- A heat-shedding surface on the outside of a satellite's wall, around a bracket that stands on the same wall.
- Datum: the bracket's centre. Its feet cover 170 mm along the wall and 80 mm across.
- Free wall from that centre: 508 mm toward the launcher end, 582 mm the other way, and 105 mm to each side.
- It should shed at least 60 W to dark space with the wall at 32 °C.
- The bracket is fitted first and must stay removable.
- No load but its own weight at 4.5 g.
- Vacuum, with heating and cooling every orbit.
- Quantity: one a year.

At 305 K a coating that emits 0.8 sheds about 390 W/m², so 60 W needs 0.154 m². A strip of 1,040 x 190 mm fits the free wall with at least 10 mm to spare. Less its window it keeps 0.181 m², good for 71 W.

The window is 180 x 90 mm, 5 mm clear of the feet all round, so the strip can go on over the bracket and the bracket can come off later. It lies 37 mm off the strip's middle, because the free wall is longer on one side. Bands 50 mm wide remain beside it and keep the strip in one piece. The corners have a 5 mm radius.

The wall carries the strip everywhere, so 0.5 mm aluminium is enough. It is laser-cut flat and bonded on, with no holes for screws.

The part in CadQuery (millimetres):

```python
"""Pierced radiator. A long strip, cut out round the bracket.

The origin is the strip's middle, with z = 0 on the wall and x away from the launcher end; the bracket's centre lies at x = -37.
The bracket carries a folded arm, and its place is worked out from the arm's joints."""

import math
import cadquery as cq

SERVICE_L = 1130
RADIATOR_W = 190
RADIATOR_T = 0.5
RADIATOR_LONG = 1040
ZENITH_STRIPES = (300, 700)
HAT_FOOT = 45
DRIVE_Z = -300
HINGE_OFF = 32
HOLD_H = 25
ARM_HOLD_X, ARM_REST_SPAN, ARM_REST_W = 970, 80, 80  # how far along the open arm the point lies that rests on the bracket; the bracket's span without its feet, and its width
ARM_H = 160
SHOULDER_X = 220
SHOULDER_FOLD = 174
ARM_AXIS = ARM_H / 2 + HINGE_OFF


def sind(a):
    return math.sin(math.radians(a))


def cosd(a):
    return math.cos(math.radians(a))


SERVICE_X = SERVICE_L / 2

# the nut's place from the shoulder, along and across the open arm
NUT_ALONG = ARM_HOLD_X - SHOULDER_X
NUT_ACROSS = ARM_H / 2 + 2 * HOLD_H - ARM_AXIS
# the arm starts toward the launcher end and folds back at the shoulder
ARM_NUT_X = -SHOULDER_X - NUT_ALONG * cosd(SHOULDER_FOLD) + NUT_ACROSS * sind(SHOULDER_FOLD)
ARM_NUT_Z = DRIVE_Z  # the stowed arm lies level with its drive

cutout = (
    cq.Sketch()
    .rect(ARM_REST_SPAN + 2 * HAT_FOOT + 10, ARM_REST_W + 10)
    .vertices()
    .fillet(5)
)

result = (
    cq.Workplane("XY")
    .rect(RADIATOR_LONG, RADIATOR_W)
    .extrude(RADIATOR_T)
    .cut(
        cq.Workplane("XY", origin=(ARM_NUT_X - SERVICE_X, -ARM_NUT_Z - ZENITH_STRIPES[0], 0))
        .placeSketch(cutout)
        .extrude(RADIATOR_T)
    )
)
```
